Pressure body of a wafer check valve for 6-inch pipe; 600 a year. Origin: pipe axis at the outlet face. Seen from the outlet, x is right, y toward the inlet, z up. Millimetres.

- Clamped with 560 kN between Class 150 flanges at y 0 and 70, inside eight 19.05 studs on a 241.3 circle
- Corrosive water, 19 bar; tested at 30
- A 136 disc shuts at y 53 on metal and a 115 x 5 O-ring, and opens into 154 pipe
- Shaft axis: y 35, z 81. The disc's hub is 26 across and 26 wide, with a 4.1 spacer each side
- Bushings, 18 outside: x −44 to −24 and 17.5 to 52
- Outboard: washer and loose packing, 20 outside, 12 long together; then a gland sleeve
- M5 gland studs: y 23.3, z 92.7; y 46.7, z 69.3
- Bracket bolts: M8 at x 130, y 20 and 42, z 0
- Hoist hook
- No face-grooving tool

The studs leave 222.25 mm, so the faces are 221 mm across. Between them the body narrows to 192 mm, which saves stainless yet leaves a 19 mm wall around the 154 mm outlet: 54 MPa on average under the clamp load.

Cast 316 resists the fluid, and investment casting forms the shaft housing, side pads, lug and hub pocket without cutting them from a block. The pocket is 35 mm wide, for hub, spacers and 0.4 mm of play each side.

One 18 mm bore, reamed from the right and closed at x −44, takes both bushings, so they line up. The 20 mm packing bore runs from x 52 to 68; loose packing ends at 64, and the gland's sleeve enters 4 mm before it starts to squeeze.

The O-ring sits in a dovetail 4.4 mm deep and stands 0.6 mm proud. The groove is milled, with a 6.2 mm hole to let the cutter in. Both gasket faces have the standard's concentric serrations.

CAD program (CadQuery, mm):

```python
"""Body."""

from math import cos, hypot, radians, sin, sqrt, tan
import cadquery as cq

FACE_D, LENGTH, EDGE = 221, 70, 1  # gasket faces for ASME B16.5 NPS 6 Class 150 flanges
SERRATION_FROM, SERRATION_PITCH, SERRATIONS, SERRATION_R, SERRATION_DEPTH = 79, 0.5, 60, 1.5, 0.02  # ASME B16.5 concentric finish: 51 grooves an inch, Ra 5
OUTLET_D, SEAT_Y, SEAT_D, SEAT_RISE, BEARING_BOSS_D = 154, 53, 139, 0.5, 24
STEP_D, STEP_Y = 152, 50  # step at the foot of the outlet bore
RIM, FLANGE_ROOT, BLEND, ROUND = 8, 12, 3, 1.5
WAIST_D, WAIST_FILLET = 192, 10  # the wall reaches under the gaskets and carries the flange studs' 560 kN
BLOCK_WIDTH, HOUSING_END, HOUSING_TOP, HOUSING_ROUND, CROWN_D = 46, 68, 98, 5, 210
PAD_END, PAD_HEIGHT = 130, 23
ARROW_X, ARROW_LENGTH, ARROW_HEAD, ARROW_STEM, ARROW_RISE = 120, 30, 10, 4, 1.5
LUG_Y, LUG_THICK, LUG_WIDTH, LUG_Z, LUG_HOLE = 42, 9, 32, 125, 20
PORT_D, BELL_R = 112, 13  # bell-mouthed inlet
GROOVE_LIP_D, GROOVE_MOUTH, GROOVE_DEPTH, GROOVE_ANGLE, LIP_ROUND = 118, 4.2, 4.4, 76, 0.4  # dovetail, narrower between its rounded lips than the ring's cord
DROP_HOLE, DROP_CHAMFER = 6.2, 0.3  # the groove is milled, for want of a face-grooving tool; this hole lets the cutter in and spares the inner lip
POCKET_HALF, POCKET_FRONT, POCKET_TOP, POCKET_ROUND = 17.5, 10, 96, 14  # room for the disc's hub
SHAFT_Y = 35
SHAFT_Z = 81
BUSH_D = 18
BLIND_END = -44
BOX_D = 20
BOX_FLOOR = 52
STUD_R = 16.5
STUD_ANGLE = 45
STUD_THREAD_DEPTH = 9
STUD_SPOT = 10
BOLT_Y = (20, 42)
BOLT_THREAD_DEPTH = 16
M5 = {"d": 5, "pitch": 0.8, "hole": 5.5, "flats": 8, "nut": 4.7, "lock nut": 6.2, "washer": (10, 5.3, 1)}
M8 = {"d": 8, "pitch": 1.25, "hole": 9, "flats": 13, "head": 5.3, "washer": (16, 8.4, 1.6)}
MIDDLE = LENGTH / 2
UNDERCUT = GROOVE_DEPTH / tan(radians(GROOVE_ANGLE))
DROP_R = (GROOVE_LIP_D + DROP_HOLE) / 2 + 0.1
STUDS = [(-s * STUD_R * cos(radians(STUD_ANGLE)), s * STUD_R * sin(radians(STUD_ANGLE))) for s in (1, -1)]


def in_waist(edge):
    return RIM / 2 + 0.1 < edge.Center().y < LENGTH - RIM / 2 - 0.1


def inside_rim(edge):
    return hypot(edge.Center().x, edge.Center().z) < FACE_D / 2 - BLEND


def block(half_length, bottom, top):
    """A bar across the waist that widens into both flanges."""
    neck, low, high = FACE_D / 2 - EDGE, MIDDLE - BLOCK_WIDTH / 2, MIDDLE + BLOCK_WIDTH / 2
    bar = (
        cq.Workplane("XY")
        .moveTo(0, RIM / 2)
        .lineTo(neck, RIM / 2)
        .lineTo(neck, low - BLEND)
        .tangentArcPoint((neck + BLEND, low), relative=False)
        .lineTo(FACE_D, low)
        .lineTo(FACE_D, high)
        .lineTo(neck + BLEND, high)
        .tangentArcPoint((neck, high + BLEND), relative=False)
        .lineTo(neck, LENGTH - RIM / 2)
        .lineTo(0, LENGTH - RIM / 2)
        .close()
        .revolve(360, (0, 0, 0), (0, 1, 0))
    )
    limits = cq.Workplane("XY").box(2 * half_length, LENGTH, top - bottom, centered=(True, False, False))
    return bar.intersect(limits.translate((0, 0, bottom)))


def outside_of_body():
    """The casting's outside: two flanges and a waist, side pads, shaft housing and lifting lug."""
    r, waist = FACE_D / 2, WAIST_D / 2
    pads = (
        block(PAD_END, -PAD_HEIGHT / 2, PAD_HEIGHT / 2)
        .faces("|Z or |X").edges().filter(in_waist).fillet(ROUND)
    )
    housing = (
        block(HOUSING_END, HOUSING_TOP / 3, HOUSING_TOP)
        .faces(">Z").edges().filter(lambda e: in_waist(e) and abs(e.Center().x) < HOUSING_END - 1).fillet(HOUSING_ROUND)
        .faces("|X").edges().filter(lambda e: in_waist(e) and e.Center().z > HOUSING_TOP / 2).fillet(ROUND)
    )
    lug = (
        cq.Workplane("XZ", origin=(0, LUG_Y, 0))
        .moveTo(0, HOUSING_TOP)
        .slot2D(2 * (LUG_Z - HOUSING_TOP) + LUG_WIDTH, LUG_WIDTH, 90)
        .extrude(-LUG_THICK)
        .faces("|Y").edges().fillet(ROUND)
        .cut(cq.Workplane("XZ", origin=(0, LUG_Y, LUG_Z)).circle(LUG_HOLE / 2).extrude(-LUG_THICK))
    )
    half = (
        cq.Sketch()
        .polygon([(0, 0), (r, 0), (r, RIM), (waist, FLANGE_ROOT), (waist, LENGTH - FLANGE_ROOT), (r, LENGTH - RIM), (r, LENGTH), (0, LENGTH), (0, 0)])
        .vertices(">>X[1]")
        .fillet(WAIST_FILLET)
    )
    body = cq.Workplane("XY").placeSketch(half).revolve(360, (0, 0, 0), (0, 1, 0))
    body = body.union(pads).faces("|Z").edges().filter(inside_rim).fillet(BLEND)
    body = body.union(housing).faces("|X or >Z[-1]").edges().filter(inside_rim).fillet(BLEND)

    # crown over the hub's pocket
    foot = HOUSING_TOP - HOUSING_ROUND - 1
    half_chord = sqrt((CROWN_D / 2) ** 2 - foot**2)
    crown = (
        cq.Workplane("XZ", origin=(0, RIM, 0))
        .moveTo(-half_chord, foot)
        .lineTo(half_chord, foot)
        .threePointArc((0, CROWN_D / 2), (-half_chord, foot))
        .close()
        .extrude(-(LENGTH - 2 * RIM))
    )
    body = (
        body.union(crown)
        .edges().filter(lambda e: CROWN_D / 2 - BLEND < e.positionAt(0.5).z < CROWN_D / 2 + 0.1)
        .fillet(ROUND)
    )
    lug_foot = cq.selectors.BoxSelector(
        (-LUG_WIDTH / 2 - 1, LUG_Y - 1, CROWN_D / 2 - BLEND),
        (LUG_WIDTH / 2 + 1, LUG_Y + LUG_THICK + 1, CROWN_D / 2 + 1),
    )
    body = body.union(lug).edges(lug_foot).fillet(BLEND)

    # flow arrows
    tip, barb, stem = ARROW_LENGTH / 2, ARROW_HEAD / 2, ARROW_STEM / 2
    arrow = (
        cq.Workplane("XY", origin=(0, MIDDLE, PAD_HEIGHT / 2))
        .polyline([(0, -tip), (barb, 0), (stem, 0), (stem, tip), (-stem, tip), (-stem, 0), (-barb, 0)])
        .close()
        .extrude(ARROW_RISE)
    )
    return body.union(arrow.translate((-ARROW_X, 0, 0))).union(arrow.translate((ARROW_X, 0, 0)))


def waterway():
    """Outlet bore with the bushings' bosses and a step, raised seat, port and bell mouth."""
    floor, throat, mouth = SEAT_Y + SEAT_RISE, (PORT_D / 2, LENGTH - BELL_R), (PORT_D / 2 + BELL_R, LENGTH)
    bell_middle = (mouth[0] - BELL_R * cos(radians(45)), throat[1] + BELL_R * sin(radians(45)))
    way = (
        cq.Workplane("XY")
        .moveTo(0, 0)
        .lineTo(OUTLET_D / 2, 0)
        .lineTo(OUTLET_D / 2, STEP_Y - EDGE)
        .lineTo(STEP_D / 2, STEP_Y)
        .lineTo(STEP_D / 2, floor)
        .lineTo(SEAT_D / 2 + SEAT_RISE, floor)
        .lineTo(SEAT_D / 2, SEAT_Y)
        .lineTo(PORT_D / 2, SEAT_Y)
        .lineTo(*throat)
        .threePointArc(bell_middle, mouth)
        .lineTo(0, LENGTH)
        .close()
        .revolve(360, (0, 0, 0), (0, 1, 0))
        .edges("%CIRCLE").filter(lambda e: abs(e.Center().y - floor) < 0.1)
        .fillet(EDGE)
    )
    boss = cq.Workplane("YZ", origin=(-OUTLET_D / 2, SHAFT_Y, SHAFT_Z)).circle(BEARING_BOSS_D / 2).extrude(OUTLET_D)
    return way.cut(boss).edges().filter(lambda e: e.Center().z > SHAFT_Z - BEARING_BOSS_D / 2).fillet(BLEND)


def hub_pocket():
    bottom = SHAFT_Z - POCKET_ROUND
    return (
        cq.Workplane("XY")
        .box(2 * POCKET_HALF, SEAT_Y - POCKET_FRONT, POCKET_TOP - bottom, centered=(True, False, False))
        .translate((0, POCKET_FRONT, bottom))
        .edges("|X and >Z").fillet(POCKET_ROUND)
        .faces("|X").edges("not <Z").fillet(ROUND)
    )


def tapped_holes(part, face, points, size, depth):
    return (
        part.copyWorkplane(face).pushPoints(points).hole(size["d"], depth)
        .copyWorkplane(face).pushPoints(points).hole(size["d"] - size["pitch"], depth + 3 * size["pitch"])
    )


body = outside_of_body().cut(waterway()).cut(hub_pocket())
body = body.faces("<Y or >Y").edges("%CIRCLE").filter(lambda e: e.radius() > OUTLET_D / 2 - 1).chamfer(EDGE)

# the seat ring's groove
inner, outer, floor = GROOVE_LIP_D / 2, GROOVE_LIP_D / 2 + GROOVE_MOUTH, SEAT_Y + GROOVE_DEPTH
groove = (
    cq.Workplane("XY")
    .polyline([(inner, SEAT_Y), (outer, SEAT_Y), (outer + UNDERCUT, floor), (inner - UNDERCUT, floor)])
    .close()
    .revolve(360, (0, 0, 0), (0, 1, 0))
)
body = (
    body.cut(groove)
    .edges("%CIRCLE")
    .filter(lambda e: abs(e.Center().y - SEAT_Y) < 0.1 and inner - 0.1 < e.radius() < outer + 0.1)
    .fillet(LIP_ROUND)
)
drop_hole = (
    cq.Workplane("XY", origin=(0, SEAT_Y, DROP_R))
    .polyline([(0, 0), (DROP_HOLE / 2 + DROP_CHAMFER, 0), (DROP_HOLE / 2, DROP_CHAMFER), (DROP_HOLE / 2, GROOVE_DEPTH), (0, GROOVE_DEPTH)])
    .close()
    .revolve(360, (0, 0, 0), (0, 1, 0))
)
body = body.cut(drop_hole)

# serrations of both gasket faces
half_pitch = SERRATION_PITCH / 2
cusp = sqrt(SERRATION_R**2 - half_pitch**2) - SERRATION_R + SERRATION_DEPTH
serrations = cq.Workplane("XY").moveTo(SERRATION_FROM - half_pitch, -1).lineTo(SERRATION_FROM - half_pitch, cusp)
for k in range(SERRATIONS):
    x = SERRATION_FROM + k * SERRATION_PITCH
    serrations = serrations.threePointArc((x, SERRATION_DEPTH), (x + half_pitch, cusp))
serrations = serrations.lineTo(x + half_pitch, -1).close().revolve(360, (0, 0, 0), (0, 1, 0))
body = body.cut(serrations).cut(serrations.mirror("XZ", (0, MIDDLE, 0)))

shaft_face = cq.Workplane("YZ", origin=(HOUSING_END, SHAFT_Y, SHAFT_Z))
for d, end in ((BOX_D, BOX_FLOOR), (BUSH_D, BLIND_END)):
    body = body.cut(shaft_face.circle(d / 2).extrude(end - HOUSING_END))
body = tapped_holes(body, shaft_face, STUDS, M5, STUD_THREAD_DEPTH)
body = body.cut(shaft_face.moveTo(*STUDS[1]).circle(STUD_SPOT / 2).extrude(STUD_SPOT))

pad_face = cq.Workplane("YZ", origin=(PAD_END, 0, 0))
body = tapped_holes(body, pad_face, [(y, 0) for y in BOLT_Y], M8, BOLT_THREAD_DEPTH)

result = body
```
